Four a year are needed of the body that joins two drives at the elbow of an oil-filled underwater arm, with their axes crossing at right angles. From that crossing, the bending drive's flange, 130 mm across, seats 8 mm back along its own axis with eight M5 screws on 121 mm, and its body goes 76 mm further in, 110 mm across for the first 17 mm, then 82 mm, and last a 70 mm board with two plugs; the rolling drive's flange, 114 mm across, seats 136 mm out along the other axis with eight M4 on 106 mm, and its 85 mm body reaches 45 mm back inward, screw heads included, with a 70 mm board and its two plugs taking it to 65 mm. Each has a 4 mm clocking dowel, and the plugs on both drives' inner ends must be reachable. Behind the bending axis, everything must turn within a radius of 67 mm. The load is 190 N m of bending, with oil half a bar above the sea.

Two crossed seats and a shared wiring room make a shape for the mill. A casting would need a pattern and the same machining, for four a year, so I cut it from a 6061 block in three set-ups and hard anodise it.

The bending end is round, 65 mm in radius, and clears the 67 mm limit. The rolling end is a barrel of 124 mm. Both bores have 0.2 mm of play, since the drives carry their own bearings and the dowels clock them. Each keeps a seat 18 mm deep, thick enough for the screw threads; 190 N m pull at most 0.9 kN on an M4.

One side is open, so that fingers reach both plugs of the bending drive and the nearer one of the rolling drive. The rolling drive's farther plug is out of reach: it lies 91 mm in from the open face, in a gap of 12 mm between board and floor. That misses the brief, and the drive's board must change: in place of that plug's header, a short tail soldered to the board must run past the nearer plug and end in a socket in the wiring room, with the lead that plugs into it lengthened to match. As drawn, it must be plugged in before that drive goes in, and the drive must be drawn to reach it again. The open side's 10 mm wall holds an O-ring groove and ten M3 threads for a cover. Between seat and floor I thin the barrel to 4 mm to save weight.

The part in build123d (millimetres):

```python
"""Elbow housing."""

from functools import cache
from math import acos, atan2, cos, degrees, hypot, radians, sin, tan
from types import SimpleNamespace as Sizes
from build123d import *

def polar(r, angle):
    return r * cos(radians(angle)), r * sin(radians(angle))


def bolt_circle(d, count, start=0):
    return [polar(d / 2, start + 360 * k / count) for k in range(count)]


def both_sides(*spots):
    return [(side * x, y) for x, y in spots for side in (-1, 1)]


PITCH = {2.5: 0.45, 3: 0.5, 4: 0.7, 5: 0.8, 6: 1, 8: 1.25, 10: 1, 12: 1.5, 16: 2, 20: 1.5, 24: 1.5}  # ISO metric; 10, 12, 20 and 24 are the fine port threads
DRILL_POINT = 140
SEAT_LEAD_IN = 0.3
GLAND_WIDE = 2.1
GLAND_DEEP = 1.15
FACE_BOLTS = 8
HALF_STEP = 180 / FACE_BOLTS
CLOCK_PIN = 4
CLOCK_DEEP = 5
MOUNT_GRIP = 10
RING_PILOT = 6
MOTOR_FLANGE = 4
MOTOR_RIM = 2  # centres the motor housing on the circular spline's spigot
NOSE_BEARING = (25, 37, 7)
CUP_DOWELS = 4
CUP_SLIP = 0.1  # play of the dowels inside the drive's gear
WINDING = 5
PLATE_RIM = 3
STANDOFF = 10
BOARD_THICK = 1.6
BOARD_ROOM = 14
MAGNET_PROUD = 2
LEAD_ANGLE = 120


def drive_sizes(**given):
    s = Sizes(**given)
    s.nose, s.cap_pcd = s.roller_od + 18, s.roller_od + 10
    s.mount = s.seat + RING_PILOT  # the face that bolts to the housing
    s.motor = s.seat + s.ring_wide  # the motor housing's web
    s.ring_face = s.motor - MOTOR_RIM  # its rim's face on the circular spline
    s.bearing = s.motor + 1
    s.retainer = s.bearing + NOSE_BEARING[2]
    s.stack_at = s.motor + MOTOR_FLANGE + 1 + WINDING
    s.rim = s.stack_at + s.stack + WINDING + 3
    s.plate = s.rim + PLATE_RIM
    s.tail_bearing = s.plate - 8
    s.board = s.plate + STANDOFF
    s.guide_end = s.board + BOARD_THICK + MAGNET_PROUD
    s.room = s.board + BOARD_ROOM
    s.mount_holes, s.cap_holes = bolt_circle(s.mount_pcd, 8, HALF_STEP), bolt_circle(s.cap_pcd, 8, HALF_STEP)
    s.ring_holes, s.cup_holes = bolt_circle(s.ring_pcd, 12), bolt_circle(s.cup_pcd, 8)  # the gear maker's hole patterns
    s.cup_dowels, s.cup_dowel_hole = bolt_circle(s.cup_dowel_pcd, CUP_DOWELS, HALF_STEP), s.cup_dowel[0] + CUP_SLIP
    s.clock_spot = [(s.mount_pcd / 2, 0)]
    s.flanged = s.can < s.ring_od  # the motor housing is bolted by a flange, or else through its whole wall
    s.ring_bolted = s.motor + MOTOR_FLANGE if s.flanged else s.plate
    s.lead_spot = polar(s.gap / 2 + 3.5, LEAD_ANGLE)  # over the end windings
    return s


SIZE_32 = dict(name="Large", od=130, mount_pcd=121, screw=5, roller_bore=60, roller_od=90, roller_pitch=74.2, roller_grams=(173, 127),
               gear=32, ring_od=110, ring_wide=14, ring_spigot=90, ring_pcd=100, teeth_d=81.28, seat=54, boss=52, boss_thick=7, boss_bore=26, cup_pcd=40, cup_room=84, gear_grams=(445, 178, 267),
               cup_screw=(8, 20), cup_dowel=(5, 18), cup_dowel_pcd=44, wave_screw=20, stack=23, rotor_bore=40, peak=3.5, torque_constant=0.23, brake=3.6)
SIZE_25 = dict(name="Small", od=114, mount_pcd=106, screw=4, roller_bore=50, roller_od=80, roller_pitch=64.3, roller_grams=(157, 113),
               gear=25, ring_od=85, ring_wide=10, ring_spigot=67, ring_pcd=75, teeth_d=63.5, seat=52, boss=40, boss_thick=5, boss_bore=20, cup_pcd=30, cup_room=66, gear_grams=(210, 84, 126),
               cup_screw=(6, 16), cup_dowel=(4, 16), cup_dowel_pcd=33, wave_screw=16, stack=16, rotor_bore=33, peak=1.4, torque_constant=0.12, brake=1.5)
LARGE = drive_sizes(**SIZE_32, motor_name="Large", stator=70, gap=51, can=82, ring_screw=30, torque=1.6, motor_grams=(330, 143))
SMALL = drive_sizes(**SIZE_25, motor_name="Small", stator=60, gap=43, can=85, ring_screw=55, torque=0.8, motor_grams=(195, 86))
OUTPUT_Y = 52
WALL, THIN_WALL, WEB_R, LUMP_R, WAIST_R = 10, 4, 10.5, 11, 30
SEAT_DEEP, SEAT_PLAY, BOARD_WELL = 18, 0.2, 74  # a drive carries its own bearings, so it may sit freely
COVER_HOLLOW = 5
COVER_CORNER = 17
COVER_SCREW, COVER_GRIP, COVER_EDGE, GROOVE_INSET = 3, 6, 3.3, 7.3


def module_sizes(**given):
    m = Sizes(**given)
    m.mount_y, m.cover_y = OUTPUT_Y - m.bend.mount, OUTPUT_Y - m.bend.room + COVER_HOLLOW
    m.length = m.floor + m.roll.room  # from the bending axis to the rolling output
    m.mouth = m.length - m.roll.mount
    r = m.bend.od / 2 - COVER_EDGE
    m.cover_holes = [*both_sides(polar(r, -67.5), polar(r, -22.5), polar(r, 18)), *both_sides((m.neck - COVER_EDGE, m.back - 4), (m.neck - COVER_CORNER + 6, m.tongue - COVER_EDGE - 1.4))]
    return m


ELBOW = module_sizes(name="Elbow", cover="Large cover", bend=LARGE, roll=SMALL, barrel=124, neck=41, rib=67, back=78, floor=71, tongue=122)


def across_y(y, way=1):
    """A plane at y that looks along way * Y; a point (x, z) of the piece lies at (x, -way * z) on it."""
    return Plane((0, y, 0), x_dir=(1, 0, 0), z_dir=(0, way, 0))


def top_face(z):
    return Plane.XY.offset(z)


def turned(*corners, mode=Mode.ADD):
    """Revolves a half section about Z. A corner is (r, z), or (r, z, chamfer)."""
    points = []
    for before, corner, after in zip(corners[-1:] + corners[:-1], corners, corners[1:] + corners[:1]):
        here = Vector(corner[:2])
        points += [here + (Vector(other[:2]) - here).normalized() * corner[2] for other in (before, after)] if len(corner) > 2 else [here]
    with BuildSketch(Plane.XZ) as section:
        Polygon(*points, align=None)
    revolve(section.sketch, Axis.Z, mode=mode)


def sleeve(outer, bore, z0, z1, mode=Mode.ADD):
    turned((bore / 2, z0), (outer / 2, z0), (outer / 2, z1), (bore / 2, z1), mode=mode)


def sunk(face, spots, *steps, point=False, angle=DRILL_POINT):
    """Holes into a face at the spots: steps of (diameter, depth), ending flat or in a drill's point."""
    outline, top = [(0, 0)], 0
    for d, depth in steps:
        outline += [(d / 2, 0, -top), (d / 2, 0, -depth)]
        top = depth
    tip = top + point * steps[-1][0] / 2 / tan(radians(angle / 2))
    tool = Solid.revolve(Face(Wire.make_polygon([*outline, (0, 0, -tip)])), 360, Axis.Z)
    add([face.location * Pos(*spot) * tool for spot in spots], mode=Mode.SUBTRACT)


def tapped(face, spots, d, screw_depth):
    """Blind threads that run 1.5 pitches past the screw, in holes drilled 2 pitches further."""
    thread = screw_depth + 1.5 * PITCH[d]
    sunk(face, spots, (d, thread), (d - PITCH[d], thread + 2 * PITCH[d]), point=True)


def reamed(face, spots, d, deep, tight=0):
    sunk(face, spots, (d - tight, deep), (d - 0.2, deep + 1), point=True)


def lead_in(face, d, size):
    """Chamfers the mouth of a bore at the face's origin."""
    add(face.location * Solid.make_cone(d / 2 + size, d / 2, size, Plane.XY.reverse()), mode=Mode.SUBTRACT)


def slab(outline, plane, thick, mode=Mode.ADD):
    extrude(plane * outline, amount=thick, dir=plane.z_dir, mode=mode)


def rounded_outline(*corners):
    """A polygon whose corners are (x, y), or (x, y, radius)."""
    with BuildSketch() as outline:
        Polygon(*[corner[:2] for corner in corners], align=None)
        for x, y, r in (corner for corner in corners if len(corner) > 2):
            fillet(outline.vertices().sort_by_distance((x, y, 0))[0], r)
    return outline.sketch


def band(middle, wide):
    """A strip along the edge of the outline that middle(inset) gives."""
    return middle(-wide / 2) - middle(wide / 2)


def teardrop(m, inset=0, end=None):
    """A module's side: round about the bending axis, tapering to a tongue along the barrel."""
    r, knee = m.bend.od / 2, (m.neck, m.back - WEB_R - 6)
    normal = degrees(atan2(knee[1], knee[0]) - acos(r / hypot(*knee)))
    start, half, top = polar(r - inset, normal), m.neck - inset, (end or m.tongue) - inset
    bend = start[1] + (start[0] - half) / tan(radians(normal))
    with BuildSketch() as outline:
        with BuildLine():
            ThreePointArc((-start[0], start[1]), (0, inset - r), start)
            Polyline(start, (half, bend), (half, top), (-half, top), (-half, bend), (-start[0], start[1]))
        make_face()
        fillet(outline.vertices().group_by(Axis.Y)[1], WAIST_R / 2 + inset)
        if not end:
            fillet(outline.vertices().group_by(Axis.Y)[-1], COVER_CORNER - inset)
    return outline.sketch


def barrel_section(m):
    """The barrel with the flat that carries the cover."""
    with BuildSketch() as outline:
        Circle(m.barrel / 2)
        with Locations((0, m.cover_y / 2)):
            Rectangle(2 * m.neck, -m.cover_y)
        fillet(outline.vertices().filter_by_position(Axis.Y, m.cover_y + 1, -1), LUMP_R)
    return outline.sketch


def module_housing(m):
    r, side, cover = m.barrel / 2, Plane.XZ, across_y(m.cover_y, -1)
    web = rounded_outline((-m.neck, m.back - WEB_R - 1), (m.neck, m.back - WEB_R - 1), (m.neck, m.back, WEB_R), (r + 1, m.back), (r + 1, m.mouth), (-r - 1, m.mouth), (-r - 1, m.back), (-m.neck, m.back, WEB_R))
    with BuildPart() as housing:
        slab(web, side.offset(-r - 1), r + 1 - m.cover_y)
        slab(barrel_section(m), Plane.XY, m.mouth, Mode.INTERSECT)
        with Locations((0, m.mount_y, m.rib)):
            Box(m.barrel, m.barrel, m.barrel, align=(Align.CENTER, Align.MIN, Align.MAX), mode=Mode.SUBTRACT)  # room for the gear housing
        slab(teardrop(m, end=m.back - WEB_R), cover, m.cover_y - m.mount_y)
        # the bending drive's seat, and the wiring room under the cover
        sunk(across_y(m.mount_y), [(0, 0)], (m.bend.ring_od + SEAT_PLAY, m.mount_y - m.cover_y))
        slab(teardrop(m, WALL), cover, m.cover_y - m.mount_y + SEAT_DEEP, Mode.SUBTRACT)
        slab(band(lambda by: teardrop(m, GROOVE_INSET + by), GLAND_WIDE), cover, -GLAND_DEEP, Mode.SUBTRACT)
        tapped(across_y(m.mount_y), m.bend.mount_holes, m.bend.screw, MOUNT_GRIP)
        reamed(across_y(m.mount_y), m.bend.clock_spot, CLOCK_PIN, CLOCK_DEEP + 0.5)
        lead_in(across_y(m.mount_y), m.bend.ring_od + SEAT_PLAY, SEAT_LEAD_IN)
        tapped(cover, m.cover_holes, COVER_SCREW, COVER_GRIP)
        # the rolling drive's seat; the barrel is undercut to a thin wall
        shelf = m.back + THIN_WALL
        sunk(top_face(m.mouth), [(0, 0)], (m.roll.ring_od + SEAT_PLAY, m.mouth - shelf))
        sunk(top_face(m.mouth), [(0, 0)], (BOARD_WELL, m.mouth - m.floor))
        sleeve(m.barrel - 2 * THIN_WALL, 0, shelf, m.mouth - SEAT_DEEP, Mode.SUBTRACT)
        tapped(top_face(m.mouth), m.roll.mount_holes, m.roll.screw, MOUNT_GRIP)
        reamed(top_face(m.mouth), m.roll.clock_spot, CLOCK_PIN, CLOCK_DEEP + 0.5)
        lead_in(top_face(m.mouth), m.roll.ring_od + SEAT_PLAY, SEAT_LEAD_IN)
    return housing.part


@cache
def make_elbow_housing():
    return module_housing(ELBOW)


result = make_elbow_housing()
```
